The fixed end of a derailleur's linkage, this part swings on the mounting bolt. Datum: bolt axis and hanger face; x forward and, as mounted, 13° up, y upward and square to it, z outboard, in mm.

- Bolt: 12.9 across; head 18, underside at z 19.5, over a 0.5 washer.
- Stop plate: radius 11, outboard face at z 4.8, notched at the rim to be carried along after 50° of swing. An M4x16 screw crosses the 210° line squarely at radius 15.3, z 9, and bears on the plate's tab 9 further on.
- Cable ferrule: 6 across, from (-35.3, -7.6, 25) toward 220°; under it a guide with a 5.15 neck. The wire then runs round a fin, which turns with the link on the second pin. Behind and below the ferrule, the fin's free end swings from inboard of it to outboard.
- Two 4.42 link pins, through (-23.5, -38.5, 27.5) and (-28, -50.5, 11.5), along (0, 0.80, -0.60). Forks along them: 3 to 17.5, and 0 to 17. Links swing 55°.
- Across the pins, forward and inboard of the first: the return spring's anchor, a 3 x 14 dowel pin pressed in at (1, 7.5); stop screw's tip at (6, 19.2), pushing 417 N.

Outdoor use; 100,000 yearly.

Leaning pins, a cable stop and a pivot in one piece call for a casting, and 100,000 a year pays for the die. I choose A380, painted.

The die opens along the bolt. The lug with the link pins leans across that direction, so a slide forms it. Pockets and two deep flutes core the arm and head, where solid metal would shrink and add weight.

The bolt bears over 14.1 mm, from z 4.9 to 19. The holes for bolt, pins and guide are finished after casting, because drafted holes would let the linkage rock. At its root the lug is 14.26 mm wide in the outer fork and 16.5 mm in the inner, and the slide's draft brings the first down to 14.08 mm at its pin, which leaves play for paint and swing.

A channel of 4.2 mm radius past the arm lets an 8 mm tool reach the first pin's end for riveting. One shoulder of the lug meets the stop screw. The ear for the M4 screw is 7 mm thick at its front end and, with draft, 6.65 mm at the screw, and a small peg on the boss's back engages the stop plate's notch.

CAD program (FreeCAD, mm):

```python
"""Upper knuckle."""

import FreeCAD as App
import Part
from FreeCAD import Vector
from math import acos, atan2, cos, radians, sin, tan

SLANT = 37
DRAFT = 1.5
SLIDE_DRAFT = 0.8
M4 = 4
BOLT_D = 13
BOLT_HEAD_D = 18
BOLT_HEAD_H = 2.5
WASHER_T = 0.5
STOP_T = 2
STOP_DISC_R = 11
GAP_ANGLE = 210
GAP_R = 15.3
GAP_Z = 9
EAR_W = 3.5
PEG_ANGLE = 110
PEG_W = 2
NOTCH_R = 8.6
BOSS_R, BOSS_BACK, BOSS_FRONT, ARM_BACK = 11.3, 4.9, 22, 13
HOUSING_AT, HOUSING_ANGLE, HOUSING_R, HOUSING_L, ARM_FRONT_Z = Vector(-35.3, -7.6, 25), 220, (4.8, 3.6), 12.2, 32
FERRULE_D, FERRULE_H = 6, 7  # for the ferrule of a 4 mm shift housing, and the guide's collar under it
GUIDE_D = 5
FLUTES, FLUTE_W = ((-27, -15, 6), (-23, -14.5, 5)), 2.4  # x, upper end, depth from 2 above the head's face; deep, to core the head
ARM = [(-22.5, -5, 20), (-33.4, -9.6, 1), (-36.6, -5.8, 2), (-45.6, -13.4, 2), (-41.8, -18, 3), (-34.6, -21, 3), (-33.8, -28, 3), (-22, -27.5, 4),
       (-16.5, -13.5, 7)]
ARM_FACE = [(15, 0), (15, BOSS_FRONT), (-14.5, BOSS_FRONT, 8), (-23, ARM_FRONT_Z, 7), (-30, ARM_FRONT_Z, 15), (-47, 27.5), (-47, 0)]
ARM_FLANK = [(0, 0), (-31, -11), (-31, -24), (-3.5, -16.5, 20), (7.5, -7.5)]
HOUSING_SEAT, SEAT_FLOOR = [(-37, -5), (-31.5, -11, 3), (-20.5, -11.8), (-18, -2), (-37, 0)], 28.5
ARM_POCKETS = [([(-20.3, -8, 1.4), (-29.6, -11.5, 1.4), (-29.6, -15.5, 1.4), (-18.5, -11.7, 1.4)], 11.5),  # outline and depth
               ([(-11.7, 3.3, 0.8), (-19.3, -5.5, 0.8), (-11.7, -1.5, 1)], 6.5),
               ([(-5.5, -11.2, 0.8), (-8.5, -9.4, 1), (-16.5, -14.1, 0.8), (-5.5, -13.4, 0.8)], 5)]
RIVET_ROOM = 4.2  # radius of the way for the tool that spins the rear outer pin over
POST_X, POST_BACK, SEAT_STEP = -6.3, [(-11.7, -30), (-9.7, 26)], 10  # from the rear outer pin
PIN_A, PIN_B = (-23.5, -38.5, 27.5), (-4.5, 20)  # rear outer pin on the body; rear inner pin from it
LOW = 46
END_PLAY = 0.12
HOLE_D = 4.5
ANCHOR = (1, 7.5, 10.4)
ANCHOR_D = 3
ANCHOR_GRIP = 0.03
OUTER_H = 20
OUTER_FORK = (3, 17.5)
LIMIT_X = (18, 44.5)
LIMIT_TIP = 9
INNER_FORK = 17
INNER_PLAY = 0.25
REAR = App.Placement(Vector(*PIN_A), App.Rotation(Vector(1, 0, 0), -90 - SLANT))  # the linkage's frame on the upper knuckle
GAP = App.Placement(Vector(0, 0, 0), App.Rotation(Vector(0, 0, 1), GAP_ANGLE))
HOUSING = App.Placement(HOUSING_AT, App.Rotation(Vector(2, -2, 1), Vector(0, 0, 0), Vector(cos(radians(HOUSING_ANGLE)), sin(radians(HOUSING_ANGLE)), 0),
                                                 "ZXY"))  # z along the wire, x into the arm
OUTER_SEAT = (OUTER_FORK[0] + END_PLAY, OUTER_FORK[1] - END_PLAY)
INNER_SEAT = (INNER_PLAY, INNER_FORK - INNER_PLAY)


def moved(shape, placement):
    """A copy of a shape, carried along with a frame."""
    shape = shape.copy()
    shape.Placement = placement * shape.Placement
    return shape


def turned(corners, angle):
    """Corners turned about the origin."""
    c, s = cos(radians(angle)), sin(radians(angle))
    return [(x * c - y * s, x * s + y * c, *r) for x, y, *r in corners]


def outline(plane, corners, inset=0, round_end=0):
    """A closed wire on a plane from corners, which run anticlockwise if it is inset.

    With round_end, tangents to a circle about the origin close them.
    """
    points = [Vector(c[0], c[1], 0) for c in corners]
    path = [points[-1], *points, points[0]]
    if round_end:
        for end, p, way in ((0, points[0], -1), (-1, points[-1], 1)):
            angle = atan2(p.y, p.x) + way * acos(round_end / p.Length)
            path[end] = Vector(round_end * cos(angle), round_end * sin(angle), 0)
    stops = []  # single points, or three points of an arc
    for i, (_, _, *radius) in enumerate(corners):
        before, corner, after = path[i:i + 3]
        u, v = (corner - before).normalize(), (after - corner).normalize()
        half, inner = u.getAngle(v) / 2, (v - u).normalize()
        way = 1 if u.cross(v).z > 0 else -1  # -1 at a hollow corner
        corner = corner + inner * (way * inset / cos(half))
        if radius:
            r = radius[0] - way * inset
            stops.append((corner - u * (r * tan(half)), corner + inner * (r / cos(half) - r), corner + v * (r * tan(half))))
        else:
            stops.append((corner,))
    if round_end:
        first, last = (end * (1 - inset / round_end) for end in (path[0], path[-1]))
        far = (first + last).normalize() * (inset - round_end)
        stops.append((last, far, first))
    stops = [[plane.multVec(p) for p in stop] for stop in stops]
    edges = []
    for stop, following in zip(stops, stops[1:] + stops[:1]):
        if len(stop) == 3:
            edges.append(Part.Arc(*stop).toShape())
        edges.append(Part.LineSegment(stop[-1], following[0]).toShape())
    return Part.Wire(edges)


def prism(corners, plane, length, draft=0, round_end=0):
    """An outline on a plane, extruded along its normal or, for a negative length, against it; it narrows by draft."""
    base = outline(plane, corners, 0, round_end)
    if not draft:
        return Part.Face(base).extrude(plane.Rotation.multVec(Vector(0, 0, length)))
    tip = outline(plane * level(length), corners, slope(abs(length), draft), round_end)
    return Part.makeLoft([base, tip], True, True)


def lathed(corners):
    """A profile (radius, z) revolved about z."""
    return Part.Face(outline(frontal(0), corners)).revolve(Vector(0, 0, 0), Vector(0, 0, 1), 360)


def rectangle(x0, x1, y0, y1, *radius):
    return [(x0, y0, *radius), (x1, y0, *radius), (x1, y1, *radius), (x0, y1, *radius)]


def slope(length, angle=DRAFT):
    return length * tan(radians(angle))


def level(z):
    return App.Placement(Vector(0, 0, z), App.Rotation())


def upright(x):
    """A plane that looks toward +x, with its own x along y."""
    return App.Placement(Vector(x, 0, 0), App.Rotation(Vector(1, 1, 1), 120))


def frontal(y):
    """A plane that looks toward -y, with its own y along z."""
    return App.Placement(Vector(0, y, 0), App.Rotation(Vector(1, 0, 0), 90))


def bore(at, way, d, depth):
    """A drilled hole, which ends in the drill's point."""
    drill = lathed([(0, -1), (d / 2, -1), (d / 2, depth), (0, depth + 0.3 * d)])
    return moved(drill, App.Placement(Vector(*at), App.Rotation(Vector(0, 0, 1), Vector(*way))))


def lug_room():
    """The room round the upper knuckle's lug in which the links swing."""
    return moved(prism([(-9.7, -4), (31, -4), (31, 23.2), (-9.7, 23.2, 4)], upright(POST_X + 70), -70, SLIDE_DRAFT), REAR)


def fin_room():
    """The room behind the housing stop into which the fin swings."""
    room = moved(prism([*POST_BACK, (-40, 26), (-40, -30)], level(-30), 90), REAR)
    return Part.makeBox(200, 200, 100, Vector(-100, -100, HOUSING_AT.z - 100)).common(room)


def arm_hollows():
    """The pockets that core the arm, and the riveting tool's way past it."""
    r, mouth = RIVET_ROOM, RIVET_ROOM + slope(12)
    return [*[prism(plan, level(ARM_BACK), depth, 2) for plan, depth in ARM_POCKETS],
            moved(prism([(-mouth, 8), (-r, -r, r - 0.1), (r, -r, r - 0.1), (mouth, 8)], level(OUTER_H), 16), REAR)]


def rear_lug():
    """The post that carries the two rear pins and the spring's anchor, with a gusset to the arm and the stop for the low screw."""
    x, (outer_low, outer_high), (inner_low, inner_high) = LIMIT_X[0], OUTER_SEAT, INNER_SEAT
    low_stop = turned([(x - 3.5, LIMIT_TIP, 1), (x + 2.8, LIMIT_TIP, 0.8), (x + 2.8, LIMIT_TIP + 4.5, 2.5)], LOW)
    plan = [POST_BACK[0], (-1.2, -30), (-0.7, -4.6), (4.5, -4.4, 4.3), (5, 11, 3), (2.5, 14, 2), *low_stop, (*POST_BACK[1], 2.6)]
    inner = [(SEAT_STEP, outer_low), (SEAT_STEP, inner_low), (30, inner_low), (30, inner_high), (11.5, inner_high)]
    post = prism([(-4.6, outer_low, 6), *inner, (-1, 25), (-10, 25), (-10, 10)], upright(POST_X), -6)
    seats = prism([(-4.6, outer_low), *inner, (11.5, outer_high), (-10, outer_high), (-10, 10)], upright(POST_X), 20, SLIDE_DRAFT)
    # fork for the return spring
    fork = Part.makeLoft([outline(upright(-3.5), rectangle(-2.8, 13.2, 5.7, 15.1)),
                          outline(upright(-3.5 + 13.5), rectangle(-9.5, 33, 5.4, 15.4))], True, True)
    lug = prism(plan, level(0), 25).common(post.fuse(seats))
    lug = lug.cut(fork)
    lug = lug.cut(prism([(-3.5, 13.2), (1.5, 11.6), (12, 11.6), (12, 35.9)], level(14), 5))
    lug = lug.cut(prism(rectangle(16, 33, 4.5, 11.5, 1.5), upright(POST_X), 20, -SLIDE_DRAFT))  # cored
    return moved(lug.removeSplitter(), REAR)


def upper_knuckle_casting():
    back, depth = level(ARM_BACK), BOSS_BACK - ARM_BACK
    cored, seat, head = BOLT_D / 2 - 0.3, BOSS_FRONT - BOLT_HEAD_H - WASHER_T, BOLT_HEAD_D / 2 + 0.15
    ear = prism(rectangle(9, GAP_R + 4.3, -EAR_W, EAR_W, 1), level(ARM_BACK + 6), depth - 6, 1)
    peg = prism(rectangle(NOTCH_R + 0.2, STOP_DISC_R, -PEG_W, PEG_W, 0.6), level(BOSS_BACK), 0.1 - STOP_T)
    boss = Part.makeCone(BOSS_R + slope(depth), BOSS_R, -depth, Vector(0, 0, BOSS_BACK))
    knuckle = prism(ARM, back, 25, DRAFT, BOSS_R).common(prism(ARM_FACE, frontal(20), 60))
    # the edges round the faces that look toward +z
    rim = []
    for edge in knuckle.Edges:
        along_y = isinstance(edge.Curve, Part.Line) and abs(edge.Curve.Direction.y) > 0.99999
        if edge.BoundBox.ZMin > ARM_BACK + 1 and not along_y:
            rim.append(edge)
    knuckle = knuckle.makeFillet(1.1, rim)
    knuckle = knuckle.fuse(prism(ARM_FLANK, back, 8.5, 25))
    for hollow in arm_hollows():
        knuckle = knuckle.cut(hollow)
    for x, top, deep in FLUTES:
        flute = rectangle(x - FLUTE_W / 2, x + FLUTE_W / 2, -32, top, 1)
        knuckle = knuckle.cut(prism(flute, level(ARM_FRONT_Z + 2), -deep, 2.5))
    knuckle = knuckle.cut(lug_room())
    knuckle = knuckle.cut(fin_room())
    knuckle = knuckle.fuse(rear_lug())
    knuckle = knuckle.cut(prism(HOUSING_SEAT, level(SEAT_FLOOR), 10, -8))
    housing_stop = lathed([(0, 0), (HOUSING_R[0], 0.1, 0.6), (HOUSING_R[1], HOUSING_L - 0.1, 0.8), (0, HOUSING_L)])
    knuckle = knuckle.fuse(moved(housing_stop, HOUSING))
    # for the gap screw and the stop plate
    knuckle = knuckle.fuse(moved(boss.fuse(ear), GAP))
    knuckle = knuckle.fuse(moved(peg, App.Placement(Vector(0, 0, 0), App.Rotation(Vector(0, 0, 1), PEG_ANGLE))))
    return knuckle.cut(lathed([(0, 0), (cored, 0), (cored - 0.3, ARM_BACK), (cored, seat), (head, seat), (head + 0.2, BOSS_FRONT + 1),
                               (0, BOSS_FRONT + 1)]))


knuckle = upper_knuckle_casting().cut(Part.makeCylinder(BOLT_D / 2, BOSS_FRONT))
for hole in ((FERRULE_D, FERRULE_H), (GUIDE_D, HOUSING_L)):
    knuckle = knuckle.cut(moved(bore((0, 0, 0), (0, 0, 1), *hole), HOUSING))
knuckle = knuckle.cut(moved(bore((GAP_R, -EAR_W, GAP_Z), (0, 1, 0), M4, 2 * EAR_W + 1), GAP))
for at, d in (((0, 0), HOLE_D), (PIN_B, HOLE_D), (ANCHOR[:2], ANCHOR_D - ANCHOR_GRIP)):
    knuckle = knuckle.cut(moved(Part.makeCylinder(d / 2, OUTER_H, Vector(*at, 0)), REAR))

result = knuckle.removeSplitter()
Part.show(result)
```
